- Joins the rotor of a drone motor to its two bearings. Heights are from the motor's mounting face.
- Bearings with 12 mm bores: inner rings at 0.1 to 8.1 mm and 24 to 30 mm, with a loose spacer between. The upper ring is 15.8 mm outside.
- An M5 screw with a wide washer, from below, must clamp both rings and the spacer.
- Rotor: a 15 mm bore through its roof, from 39 to 45 mm. It lifts with 140 N; its torque goes to the propeller directly.
- Propeller hub on the roof: centred by an 18.04 mm recess, 2.2 mm deep.
- 4,400 rpm, outdoors and wet.
- 1,200 a year.

Every diameter here locates something, so all seats are turned in one chucking. 303 stainless cuts freely and needs no plating.

The shaft goes in from above. Its 17.96 mm head, 2 mm high, rests on the rotor's roof and takes the 140 N; the same head centres the propeller hub. The neck below is 15.05 mm, a press fit in the roof.

At 30 mm height the neck steps down to 12 mm, and the upper ring seats against that step. The step's face is 14.4 mm across, so it touches only the inner ring. The lower end stops at 0.6 mm, half a millimetre inside the lower ring, so the washer presses on the ring and not on the shaft. The M5 thread is 10 mm deep.

CAD program (CadQuery, mm):

```python
"""Motor shaft."""

import cadquery as cq

PITCH = {2.5: 0.45, 3: 0.5, 4: 0.7, 5: 0.8}
BEARING_BORE = 12
BEARING_TOP = 30
BELL_Z = 16
BELL_H = 29
SHAFT_NECK_D, SHAFT_PRESS, SHAFT_HEAD_D, SHAFT_HEAD_H, SHAFT_SHORT, SHAFT_THREAD = 15, 0.05, 18, 2, 0.6, 10


def pilot_depth(thread, depth):
    return depth + 3 * PITCH[thread]


def tap(plane, thread, depth):
    """A blind thread down from the workplane, with its deeper tapping hole."""
    return (
        plane.tag("mouth")
        .hole(thread, depth)
        .workplaneFromTagged("mouth")
        .hole(round(thread - PITCH[thread], 1), pilot_depth(thread, depth))
    )


def lathe(profile):
    """A solid of revolution about z from (radius, height) corners."""
    return cq.Workplane("XZ").polyline(profile).close().revolve(360, (0, 0, 0), (0, 1, 0))


SHAFT_TOP = BELL_Z + BELL_H
SHAFT_PROFILE = [(BEARING_BORE / 2 - 0.5, SHAFT_SHORT), (BEARING_BORE / 2, SHAFT_SHORT + 0.5), (BEARING_BORE / 2, BEARING_TOP), (SHAFT_NECK_D / 2 - 0.3, BEARING_TOP),
                 ((SHAFT_NECK_D + SHAFT_PRESS) / 2, BEARING_TOP + 1), ((SHAFT_NECK_D + SHAFT_PRESS) / 2, SHAFT_TOP), (SHAFT_HEAD_D / 2 - 0.02, SHAFT_TOP),
                 (SHAFT_HEAD_D / 2 - 0.02, SHAFT_TOP + SHAFT_HEAD_H - 0.3), (SHAFT_HEAD_D / 2 - 0.32, SHAFT_TOP + SHAFT_HEAD_H)]

shaft = lathe([(0, SHAFT_SHORT), *SHAFT_PROFILE, (0, SHAFT_TOP + SHAFT_HEAD_H)])
shaft = tap(shaft.faces("<Z").workplane(origin=(0, 0, SHAFT_SHORT)), 5, SHAFT_THREAD)

result = shaft
```
